We need the piece that keeps two ball bearings in the top of a piston drive's housing and carries the home switch. Datum: the screw's axis and the housing's top face.

The bearings are 19 mm across and flush with that face. Touch only their outer rings; the inner ring is 10.2 across. Two 8 mm guide rods stand at x = ±18.5, y = 0. Their 6 mm spigots go down into the housing, and their shoulders clamp your part. At the lower stop, 12 mm sleeves on the rods land on it.

The switch's slot is centred at y = 21. It has a 1.5 mm peg at y = 18 and an M3 screw from above at y = 31, with no access for a loose nut. The housing's top ends at y = 13.5, so there is free room under the screw. Stay within 42 mm of the axis.

Filling pulls the bearings up with 50 N. If the switch fails, a stall can pull with 300 N. Dry, 5 to 40 °C, 3,000 a year.

Everything lies in one plane, so a flat plate does it: 1.5 mm galvanised sheet, laser cut, since this number doesn't pay for a stamping die.

The middle hole is 15 mm. It clears the inner ring and covers 2 mm of the outer one all round. The plate is 50 x 24 mm, enough to lie under both sleeves, which reach to x = 24.5. The rods' holes are 6.3 mm.

A tail 12 mm wide carries the switch, with a 1.8 mm hole for its peg and a 4.2 mm hole for a clinch nut. The nut gives the screw more thread than the sheet could.

As a strip on plain supports at the rods' shoulders, 9 mm wide beside the hole, it sees 25 x 9 / 3.375 = 67 MPa at 50 N. At 300 N it would be about 400 MPa, so a full stall may bend it. The tail and the clamped ends help, but that case needs a test.

The part in CadQuery (millimetres):

```python
"""Bearing retainer."""

import cadquery as cq

SHEET = 1.5
CLINCH_HOLE = 4.2
TIE_X = 18.5  # guide rods, each side of their axis
TIES = [(-TIE_X, 0), (TIE_X, 0)]
GUIDE_SPIGOT = (6, 7)
HOME_Y = 21
SWITCH_HOLE = 10
SWITCH_PEG = (-3, 1.5, 1.8)

tail = HOME_Y + SWITCH_HOLE

result = (
    cq.Workplane("XY")
    .polyline([(-25, -12), (25, -12), (25, 12), (6, 12), (6, tail + 6), (-6, tail + 6), (-6, 12), (-25, 12)])
    .close()
    .pushPoints([(0, 0)])
    .circle(15 / 2)
    .pushPoints(TIES)
    .circle((GUIDE_SPIGOT[0] + 0.3) / 2)
    .pushPoints([(0, tail)])
    .circle(CLINCH_HOLE / 2)
    .pushPoints([(0, HOME_Y + SWITCH_PEG[0])])
    .circle(SWITCH_PEG[2] / 2)
    .extrude(SHEET)
    # plate corners
    .edges("|Z and (<X or >X)")
    .fillet(5)
    # end of the tail
    .edges("|Z and >Y")
    .fillet(3)
    # root of the tail
    .edges("|Z")
    .edges(cq.selectors.BoxSelector((-7, 11, -1), (7, 13, SHEET + 1)))
    .fillet(2)
)
```
